This is the visible foot of a faucet leg. It stands on a wet deck, covers a 25 to 35 mm hole and must lock to the leg. With the deck's top as zero, the leg has a 1/2-14 NPSM thread up to 3.8 mm, an 18.4 mm neck to 5.1 mm, then a 45 degree cone that widens from 19.8 to 21.8 mm at 6.1 mm. Below the foot sits a 36 × 1.5 mm O-ring against the deck, and a reversible centring ring with a 24.2 mm stretch bore and steps of 34 and 30.5 mm, each 1.5 mm high; one step is always above the deck line. A clamp nut can come up to 1.5 mm below zero, and about 0.3 mm higher when tight. The clamp pulls with up to 980 N, and 200 N on the leg's crank twists the joint with 6.3 N m. The foot may be 46 mm across at most. Yearly need: 6,000, for a premium faucet.

Locking and sealing come from one seat. The bore is threaded and ends in a 45 degree mouth, 22.6 mm wide, that jams on the leg's cone. Seating it with 12 N m gives about 2.8 kN, and undoing it takes about 10 N m by estimate, above the 6.3 N m of twist. Two 3 mm blind holes underneath take a pin spanner.

A hub runs 1 mm below the deck line. It brings the thread to 4.8 mm, about 2.6 turns, and stays 0.5 mm clear of the clamp nut, or about 0.2 mm when that is tight. At 24.5 mm across it enters the smallest hole and grips the centring ring, whose idle step sits in a 35 mm pocket 1.5 mm deep.

The O-ring's recess is 1.2 mm deep, so the rim lands at 20% squeeze; its undercut wall keeps the ring in. The outside is 41 mm, with a low dome to shed water. C360 brass is turned from bar, milled underneath, tumbled, polished and chromed.

The part in CadQuery (millimetres):

```python
"""Escutcheon."""

from math import radians, tan
import cadquery as cq

INLET_D = 20.9
ROSE_D, ROSE_H, ROSE_RIM = 41, 6.5, 1.2
ROSE_MOUTH_D, DOME_R = 22.6, 20  # the mouth is a 45 degree seat for the leg's shoulder
BROW_D, BROW_H = 35, 4  # from here the dome rolls down to the rim
RECESS_D, RECESS_H, UNDERCUT_ANGLE = 39, 1.2, 82  # undercut to keep the O-ring in; the deck squeezes it by a fifth
HUB_D, HUB_H, HUB_EDGE = 24.5, 1, 0.3  # lengthens the thread, and centres the leg in holes of 25 to 30.5
POCKET_D = 35  # takes the idle step of the centring ring
PIN_D, PIN_H, PIN_CIRCLE = 3, 1.6, 29  # for the pin spanner that seats the escutcheon with 12 N m at the works
STEP_H = 1.5  # depth of the pocket, and height of each step of the centring ring

# It is screwed tight against the leg's shoulder. That seat sets the leg's height, takes the clamping load,
# locks the two together, and shuts the thread against splashes, metal on metal
bore, mouth, rim, hub, recess = INLET_D / 2, ROSE_MOUTH_D / 2, ROSE_D / 2, HUB_D / 2, RECESS_D / 2
rose = (
    cq.Workplane("XZ")
    .moveTo(mouth, ROSE_H)
    .radiusArc((BROW_D / 2, BROW_H), DOME_R)
    .tangentArcPoint((rim, ROSE_RIM), relative=False)
    .lineTo(rim, 0)
    .lineTo(recess - RECESS_H / tan(radians(UNDERCUT_ANGLE)), 0)
    .lineTo(recess, RECESS_H)
    .lineTo(POCKET_D / 2, RECESS_H)
    .lineTo(POCKET_D / 2, STEP_H)
    .lineTo(hub, STEP_H)
    .lineTo(hub, HUB_EDGE - HUB_H)
    .lineTo(hub - HUB_EDGE, -HUB_H)
    .lineTo(bore, -HUB_H)
    .lineTo(bore, ROSE_H - (mouth - bore))
    .close()
    .revolve(360, (0, 0, 0), (0, 1, 0))
)

# holes for the pin spanner
pins = (
    cq.Workplane("XY")
    .workplane(offset=STEP_H)
    .polarArray(PIN_CIRCLE / 2, 0, 360, 2)
    .circle(PIN_D / 2)
    .extrude(PIN_H)
)

result = rose.cut(pins)
```
